- Job: floor of a seven-bay, 12 kV switchgear cabinet that stands over a cable trench. 120 a year.
- Datum: the cabinet's left end, front and ground; x right, y back, z up, in mm. Bays are 325 wide.
- Top face at z 24. End sheets stand at x 0 and 2,275, with fixing points at y 353 and 513, z 11. The plinth ends at y 47, and the rear sheet begins at y 796.
- Each bay has three single-core cables, 32 to 40 thick, 100 apart about the bay's centre at y 290. Each carries 630 A. A shelf above takes their weight.
- M12 foundation bolts: x 50 and 2,225, y 90 and 390.
- A wall stands at y 420. If an arc breaks out, hot gas comes through 430 cm² of windows a bay in that wall, and must go on down into the trench.
- Damp air rises from the trench. A 3 mm rubber sheet, glued under the floor from y 245 to 335, closes the cable holes; its own holes are opened to suit each cable.

Two things have to get through this floor: cables in front of the wall, and arc gas behind it.

- **Cable holes.** Each is 60 mm, which leaves 10 mm round the thickest cable. A 4 mm slit joins the three holes of a bay. Without it, steel would close round each single phase, and 630 A would heat it by induction. Inside one common opening the three currents cancel.
- **Gas openings.** Each bay has a window of 260 x 280 mm, about 728 cm². That is more than the 430 cm² in the wall, so the floor doesn't throttle the gas.
- **Skirts.** All four edges fold down to the ground. They stiffen a 2 mm sheet 2,275 mm long, and the end skirts give the end sheets a face for their rivets.
- **Foundation bolts.** A steel tube 25 x 5, 22 mm long, is welded under the sheet round each bolt and stands on the ground. Without it, there would be nothing in the 22 mm between the sheet's underside and the ground. An M12 bolt tightened to only 40 N m pulls with about 17 kN, and the 2 mm sheet alone gives way at 2 to 4 kN. The tube's section of 314 mm² carries that pull at 54 MPa. Each bolt needs a plain washer, 24 mm wide, to spread its head over the tube.
- **Material and process.** Galvanised sheet stands the damp without paint. Only the four tubes, which are plain steel, and the zinc burnt by their welds, on both faces of the sheet, are coated with zinc-rich paint. Laser cutting makes the 21 holes and seven windows without a press tool, which 120 a year wouldn't pay for.

The part in CadQuery (millimetres):

```python
"""Floor."""

import cadquery as cq

BAY = 325
BAYS = 7
WIDTH = BAY * BAYS
DEPTH = 800
MID = BAY / 2
BAY_X = [k * BAY for k in range(BAYS)]
SHEET = 2
LONG_BEND = 3
RIVET_HOLE = 5.2
CLEARANCE = {4: 4.5, 5: 5.5, 6: 6.6, 8: 9, 10: 11, 12: 14}  # through holes for screws
FLOOR_Z = 24
FLOOR_Y = 47
FOUNDATION_BOLTS = [(x, y) for x in (50, WIDTH - 50) for y in (90, 390)]
BOLT_TUBE_D, BOLT_TUBE_T = 25, 5  # outside diameter, wall
VENT_Y, VENT = 610, (260, 280, 10)
FLOOR_RIVETS = [(353, 11), (513, 11)]
CABLE_Y = 290
EDDY_SLIT = 4
BUSHING_PITCH = 100
CONES = [(k * BUSHING_PITCH, 0) for k in (1, -1, 0)]  # phases A, B, C
BUSHING_U = [MID + u for u, _ in CONES]


def fold(plane, low, high):
    """The closed profile of a sheet with both sides bent down, from low to high over the outside."""
    corner = LONG_BEND + SHEET
    return (
        plane.moveTo(low, 0)
        .lineTo(low, FLOOR_Z - corner)
        .tangentArcPoint((corner, corner))
        .lineTo(high - corner, FLOOR_Z)
        .tangentArcPoint((corner, -corner))
        .lineTo(high, 0)
        .lineTo(high - SHEET, 0)
        .lineTo(high - SHEET, FLOOR_Z - corner)
        .tangentArcPoint((-LONG_BEND, LONG_BEND))
        .lineTo(low + corner, FLOOR_Z - SHEET)
        .tangentArcPoint((-LONG_BEND, -LONG_BEND))
        .lineTo(low + SHEET, 0)
        .close()
    )


def cable_holes(d, top):
    sheet = cq.Workplane("XY", origin=(0, 0, top - SHEET))
    holes = sheet.pushPoints([(x + u, CABLE_Y) for x in BAY_X for u in BUSHING_U]).circle(d / 2).extrude(SHEET)
    slits = (
        cq.Workplane("XY", origin=(0, 0, top - SHEET))
        .pushPoints([(x + MID, CABLE_Y) for x in BAY_X])
        .rect(2 * BUSHING_PITCH, EDDY_SLIT)
        .extrude(SHEET)
    )
    return holes.union(slits)


def make_floor():
    back, corner = DEPTH - 4, LONG_BEND + SHEET
    front_to_back = fold(cq.Workplane("YZ", origin=(corner, 0, 0)), FLOOR_Y, back).extrude(WIDTH - 2 * corner)
    side_to_side = fold(cq.Workplane("XZ", origin=(0, FLOOR_Y + corner, 0)), 0, WIDTH).extrude(
        -(back - FLOOR_Y - 2 * corner)
    )
    rivets = cq.Workplane("YZ").pushPoints(FLOOR_RIVETS).circle(RIVET_HOLE / 2).extrude(WIDTH)
    bolts = (
        cq.Workplane("XY", origin=(0, 0, FLOOR_Z - SHEET))
        .pushPoints(FOUNDATION_BOLTS)
        .circle(CLEARANCE[12] / 2)
        .extrude(SHEET)
    )
    tubes = (  # welded on; they carry the pull of the foundation bolts to the ground
        cq.Workplane("XY")
        .pushPoints(FOUNDATION_BOLTS)
        .circle(BOLT_TUBE_D / 2)
        .circle(BOLT_TUBE_D / 2 - BOLT_TUBE_T)
        .extrude(FLOOR_Z - SHEET)
    )
    width, height, radius = VENT
    vents = (  # arc gas leaves into the trench
        cq.Workplane("XY", origin=(0, 0, FLOOR_Z - SHEET))
        .pushPoints([(x + MID, VENT_Y) for x in BAY_X])
        .rect(width, height)
        .extrude(SHEET)
        .edges("|Z")
        .fillet(radius)
    )
    return (
        front_to_back.union(side_to_side)
        .cut(rivets)
        .cut(cable_holes(60, FLOOR_Z))
        .cut(bolts)
        .cut(vents)
        .union(tubes)
    )


result = make_floor()
```
